Six small stops in each exhaust fan, 12,000 a year, hold the fan's damper doors shut by attracting a magnet on the door. Taking the plane of the magnet's face as datum, the barrel offers a flat seat 68.6 mm wide that runs from 29 mm upstream to 1 mm downstream, with two 9 mm holes for M8 flange bolts, 40 mm apart and 14 mm upstream; the magnet is a 14 mm ferrite ring, centred 10.7 mm in from the seat, and pulls 4 N on bare contact. Moulded doors and barrel vary, so the stop must be set to touch its magnet at assembly, in damp air with ammonia.

The magnet needs a flat magnetic face square to the barrel wall, so a plain angle does the job. I use 2 mm galvanised steel, which a ferrite ring attracts and stainless 304 would not.

The upright leg is 18 mm high, because the magnet's far edge lies 10.7 + 7 = 17.7 mm from the seat. The foot is 28 mm long and stays on the seat. With an inside bend radius of 2 mm, the 18 mm bolt flanges clear the bend by 1 mm. A width of 64 mm covers both flanges, which span 58 mm.

The 9 mm holes leave play round M8 bolts, so the fitter pushes the catch against the magnet and then tightens it. A gap would cost holding force at once.

12,000 a year pays for a progressive die: pierce, bend and cut off from strip as wide as the catch.

The model, in FreeCAD:

```python
"""Catch. A steel angle that a magnet pulls toward; x = 0 is that face."""

import FreeCAD as App
import Part
from FreeCAD import Vector

M8_HOLE = 9
BRACKET_Z, BRACKET_BOLTS = 385, (-20, 20)
SHEET, BEND_R = 2, 2  # thickness and inside bend radius
DOOR_Z = 403
MAGNET_T = 4
STRIKE_Z = DOOR_Z - MAGNET_T  # the ferrite magnets lie on their catches: a door lets go by 30 Pa, a third of the fan's pressure
CATCH_W = 64
CATCH_FOOT = 28
CATCH_LEG = 18


def fillet_at(shape, point, radius):
    edge = min(shape.Edges, key=lambda e: e.CenterOfMass.distanceToPoint(point))
    return shape.makeFillet(radius, [edge])


profile = Part.makePolygon([
    Vector(x, -CATCH_W / 2, z)
    for x, z in [
        (-CATCH_FOOT, 0),
        (0, 0),
        (0, -CATCH_LEG),
        (-SHEET, -CATCH_LEG),
        (-SHEET, -SHEET),
        (-CATCH_FOOT, -SHEET),
        (-CATCH_FOOT, 0),
    ]
])
angle = Part.Face(profile).extrude(Vector(0, CATCH_W, 0))
angle = fillet_at(angle, Vector(-SHEET, 0, -SHEET), BEND_R)
angle = fillet_at(angle, Vector(0, 0, 0), BEND_R + SHEET)

holes = [
    Part.makeCylinder(M8_HOLE / 2, 3 * SHEET, Vector(BRACKET_Z - STRIKE_Z, y, -2 * SHEET))
    for y in BRACKET_BOLTS
]

result = angle.cut(holes)
Part.show(result)
```
